An operator's console slopes at 45° and needs a front plate that holds all its controls and comes off with them for wiring and service; 30 are needed a year. From the middle of the plate's outer face, x right and y up the slope, it takes a touch panel at (-84, 2.5) with a 182 x 117 mm cut-out and a 191 x 126 mm bezel, a vacuum switch at (70, 26) with a 31 mm square cut-out, and 22 mm push buttons at (-248, 0), (68, -33), (140, 0), (248, 25) and (248, -29), the last an emergency stop struck by hand. The console behind has an opening of 580 x 128 mm centred at (0, 2.5) and M4 threads at x = 0 and ±302, y = -69 and 74, and the plate lies in a space 647 mm wide and 174 mm up the slope, where wet gloves touch it.

All the controls sit on one flat plate, so they can be fitted and wired on a bench and lifted out together after six screws. It is laser cut from 2 mm DC01 and powder coated against wet gloves.

The plate is 646.4 mm wide, 0.3 mm short of the console's cheeks at each side, and fills the slope's length. The screen's cut-out leaves strips only 26 mm wide above it and 31 mm below. Most of each strip lies on the console's own sheet, which starts 5.5 mm beyond the cut-out, so pressing the screen does not bend them.

The emergency stop is 42 mm from the side of the console's opening and 32.5 mm from its lower edge, so a blow is soon passed on to the console. Button holes are 22.3 mm. The middle screws stand just above and below the bezel, with 4.7 mm between it and their heads.

The part in build123d (millimetres):

```python
"""Faceplate."""

import math
from build123d import *

SIDES = (-1, 1)
CLEAR = {3: 3.4, 4: 4.5, 5: 5.5, 6: 6.6}  # clearance holes
SHEET = 1.5
WIDTH = 650
FRAME_X = WIDTH / 2 - SHEET
CONSOLE_FLAT = 21
CONSOLE_REACH = 144
SLOPE = 45
CONSOLE_DROP = CONSOLE_REACH - CONSOLE_FLAT
SLOPE_L = CONSOLE_DROP / math.sin(math.radians(SLOPE))
FACE_T = 2
FACE_SCREWS = [(x, 2.5 + s * 71.5) for s in SIDES for x in (-302, 0, 302)]
SCREEN_AT = (-84, 2.5)
SCREEN_CUT = (182, 117)
POWER_AT, READOUT_AT, VACUUM_AT, START_AT, RESET_AT, STOP_AT = (-248, 0), (70, 26), (68, -33), (140, 0), (248, 25), (248, -29)
BUTTON_HOLE = 22.3
READOUT_CUT = 31
CUT = Mode.SUBTRACT


def rod(d, z0, z1, mode=Mode.ADD):
    with Locations((0, 0, (z0 + z1) / 2)):
        Cylinder(d / 2, abs(z1 - z0), mode=mode)


def holes(places, d, z0, z1):
    with Locations(*places):
        rod(d, z0, z1, CUT)


def slab(w, h, z0, z1, r=0, mode=Mode.ADD):
    with BuildSketch(Plane.XY.offset(z0), mode=Mode.PRIVATE) as outline:
        RectangleRounded(w, h, r) if r else Rectangle(w, h)
    add(Solid.extrude(outline.sketch.face(), (0, 0, z1 - z0)), mode=mode)


with BuildPart() as plate:
    slab(2 * FRAME_X - 0.6, SLOPE_L, -FACE_T, 0, 1)
    holes(FACE_SCREWS, CLEAR[4], -FACE_T, 0)
    holes([POWER_AT, VACUUM_AT, START_AT, RESET_AT, STOP_AT], BUTTON_HOLE, -FACE_T, 0)
    with Locations(SCREEN_AT):
        slab(*SCREEN_CUT, -FACE_T, 0, 1, CUT)
    with Locations(READOUT_AT):
        slab(READOUT_CUT, READOUT_CUT, -FACE_T, 0, 1, CUT)

result = plate.part
```
